Lid for a robot's round head, from which disinfectant mist leaves. Heights are from the top edge of the band it sits on; radii from the head's axis.

The band is 144 mm in outer radius and 141.2 inside. Six posts of the lower shell end at 20 mm, at radius 80 and angles 25, 85 and so on every 60 degrees. Screws of 3.5 mm come up through them and reach 10 mm further. Six soft outlet tubes, about 20.5 mm across, pass up through the lid at radius 120, at −5 degrees and every 60 from there. A soft collar on each tube covers the edge of its hole from above.

Inside, a flat mist distributor has its top at 1 mm. When the head is lowered, a pipe is pushed into it from below with up to 80 N, and it must not lift. No screws may show on top. Peroxide drops settle here, and it is wiped daily.

No visible screws and screws from below mean bosses under a closed skin. I mould a shallow dome in white ASA with a 3 mm wall, rising 40 mm above the band. It falls 6 mm between radius 40 and 109 and then steeply to the rim, where drops run off. Higher up it slopes only 5 degrees, and the middle 45 mm is level: drops stay there until the daily wipe.

Six bosses reach down to the posts, with 2.8 mm pilots 13.5 mm deep for 10 mm of screw. The outlet holes are about 21 mm across, which lets the soft tubes through without squeezing them.

The distributor needs a backstop. A ring-shaped rib of radius 40 hangs from the dome to exactly its top face. At its 1.4 mm edge it has some 350 mm² of area, so 80 N is only 0.2 MPa, and being a ring it pushes evenly.

Round the rim a thin lip dips 3 mm into the band with 1.3 mm of clearance, which hides the joint. Everything inside points down, so the mould needs no slides.

The part in CadQuery (millimetres):

```python
"""Head top. z = 0 is the floor under the robot; the band's top edge is at z = 1310."""

import math
import cadquery as cq

WALL = 3
LEAST_SLOPE = math.tan(math.radians(0.6))
PILOT = {2.9: 2.3, 3.5: 2.8, 4.2: 3.3}


def polar(r, angle):
    return (r * math.cos(math.radians(angle)), r * math.sin(math.radians(angle)))


HEAD_R = 144
BAND_TOP = 1310
HEIGHT = 1350
HEAD_LIP_R = HEAD_R - WALL - 1.1
DOME = [(HEAD_R, BAND_TOP), (HEAD_R - 0.1, BAND_TOP + 3, 6), (138, 1324, 20), (109, 1344, 70), (40, HEIGHT, 400), (0, HEIGHT)]
NOZZLE_ANGLES = range(-5, 355, 60)
NOZZLE_R = 120
NOZZLE_D = 20
HEAD_SCREWS, HEAD_JOINT_Z = [polar(80, a + 30) for a in NOZZLE_ANGLES], 1330
MANIFOLD_TOP = 1309
MANIFOLD_LID_T = 2
MANIFOLD_RIB_R = 40


def figure(points):
    """A closed outline; a third number rounds that corner."""
    corners = [p[:2] for p in points]
    s = cq.Sketch().polygon(corners + corners[:1])
    for p in points:
        if len(p) > 2 and p[2] > 0:
            s = s.reset().vertices(cq.selectors.NearestToPointSelector((p[0], p[1], 0))).fillet(p[2])
    return s.reset()


def inset(points, depth):
    """An open profile moved to its left by depth; the corner radii follow."""
    ways = [(cq.Vector(*b[:2]) - cq.Vector(*a[:2])).normalized() for a, b in zip(points, points[1:])]
    moved = []
    for p, a, b in zip(points, ways[:1] + ways, ways + ways[-1:]):
        mitre = cq.Vector(-a.y - b.y, a.x + b.x) * (depth / (1 + a.dot(b)))
        radius = p[2] - math.copysign(1, a.cross(b).z) * depth if len(p) > 2 else 0
        moved.append((p[0] + mitre.x, p[1] + mitre.y, radius))
    return moved


def turned(points):
    # the seam lies between the screws and the nozzles
    return (
        cq.Workplane("XZ")
        .placeSketch(figure(points))
        .revolve(360, (0, 0, 0), (0, 1, 0))
        .rotate((0, 0, 0), (0, 0, 1), 40)
    )


def walled(points, wall):
    """A round wall behind a profile, cut level at its lower end."""
    inner = inset(points, wall)
    (x0, z0), (x1, z1) = inner[0][:2], inner[1][:2]
    level = points[0][1]
    inner[0] = (x0 + (x1 - x0) * (level - z0) / (z1 - z0), level)
    return turned(list(points) + inner[::-1])


def peg(d, root, way, length, slope=LEAST_SLOPE):
    """A boss or core pin, d across at its root, with draft."""
    return cq.Solid.makeCone(d / 2, d / 2 - slope * length, length, cq.Vector(*root), cq.Vector(*way))


UP = (0, 0, 1)
DOWN = (0, 0, -1)

result = walled(DOME, WALL)

r = HEAD_LIP_R
result = result.union(
    turned([(r - 1.2, BAND_TOP + 8), (r - 1.05, BAND_TOP - 3), (r - 0.05, BAND_TOP - 3), (r, BAND_TOP), (r + 1.8, BAND_TOP), (r + 0.3, BAND_TOP + 8)])
)

r, lid = MANIFOLD_RIB_R, MANIFOLD_TOP + MANIFOLD_LID_T
result = result.union(
    turned([(r - 0.7, lid), (r + 0.7, lid), (r + 1.1, HEIGHT - 2), (r - 1.1, HEIGHT - 2)])
)

dome_form = turned([(0, BAND_TOP)] + inset(DOME, 1))
for at in HEAD_SCREWS:
    boss = dome_form.intersect(cq.Workplane(obj=peg(7.4, (*at, HEIGHT), DOWN, HEIGHT - HEAD_JOINT_Z)))
    result = result.union(boss)
    result = result.cut(cq.Workplane(obj=peg(PILOT[3.5], (*at, HEAD_JOINT_Z), UP, 13.5, 0.009)))

for a in NOZZLE_ANGLES:
    result = result.cut(cq.Workplane(obj=peg(NOZZLE_D + 1.2, (*polar(NOZZLE_R, a), HEIGHT), DOWN, 30)))
```
